Design the hand-turned ring that locks a camera gimbal under a drone, for crews in gloves and without tools. It must not work loose in vibration.

Count heights from the joint face. Above it, the aircraft's half has an external M60 x 1.5 thread from 0 to 7. Below it, the gimbal has a flange 58 mm across, from 0 to -3, and under that a round housing 55 across. The ring stays on the gimbal and pulls the flange up against the joint.

Two sprung balls of 3 mm point down from the aircraft, opposite each other, 31.75 mm from the axis. Free, they reach down to height 6.4; their bodies end at 7.3. A hard landing loads the joint with 150 N. We build 1,000 a year.

The ring is turned in 6061-T6. It turns against an aluminium thread and flange, and bare aluminium galls on aluminium, so it is anodised and greased. It is 67 mm across and 13 high.

A lip at the bottom, 3 mm thick with a bore of 55.4, slides over the housing and catches 1.3 mm of the flange all round. Spread over that circle, 150 N is little.

Against vibration the top face, at height 7, has ten dimples, 1.8 mm across, on the balls' circle. Ten is an even number, so both balls drop in together, every 36 degrees. The balls touch only over the last 0.6 mm, or 0.4 of a turn, so the ring spins freely before that and then clicks as it tightens.

Ten shallow flutes on the rim give gloves a grip. They lie between the dimples, so neither weakens the wall at the other.

The part in CadQuery (millimetres):

```python
"""Lock ring. The joint face lies at z = -148, and z points up to the aircraft."""

import cadquery as cq

RELEASE_THREAD = 60
RELEASE_FACE = -148
RING_D, RING_TOP, RING_LOW, RING_FLUTES, FLUTE_D = 67, -141, -154, 10, 10
RELEASE_PITCH = 1.5
DETENT_R = 31.75
DIMPLE_D = 1.8
DIMPLE_DEPTH = 1
HOUSING_D = 55

CAP_FLANGE_LOW = RELEASE_FACE - 3
LOCK_RING = [
    (RELEASE_THREAD / 2, RING_TOP),
    (RING_D / 2 - 0.3, RING_TOP),
    (RING_D / 2, RING_TOP - 0.3),
    (RING_D / 2, RING_LOW + 1.5),
    (RING_D / 2 - 1.5, RING_LOW),
    (HOUSING_D / 2 + 0.2, RING_LOW),
    (HOUSING_D / 2 + 0.2, CAP_FLANGE_LOW),
    ((RELEASE_THREAD - RELEASE_PITCH) / 2, CAP_FLANGE_LOW),
    ((RELEASE_THREAD - RELEASE_PITCH) / 2, RELEASE_FACE - 1.5),
    (RELEASE_THREAD / 2, RELEASE_FACE - 1.5),
]

flutes = (
    cq.Workplane("XY", origin=(0, 0, RING_LOW))
    .polarArray((RING_D + FLUTE_D) / 2 - 0.8, 0, 360, RING_FLUTES)
    .circle(FLUTE_D / 2)
    .extrude(RING_TOP - RING_LOW)
)
dimples = (
    cq.Workplane("XY", origin=(0, 0, RING_TOP))
    .polarArray(DETENT_R, 180 / RING_FLUTES, 360, RING_FLUTES)
    .circle(DIMPLE_D / 2)
    .extrude(-DIMPLE_DEPTH)
)

ring = (
    cq.Workplane("XZ")
    .polyline(LOCK_RING)
    .close()
    .revolve(360, (0, 0, 0), (0, 1, 0))
    .cut(flutes)
    .cut(dimples)
)

result = ring
```
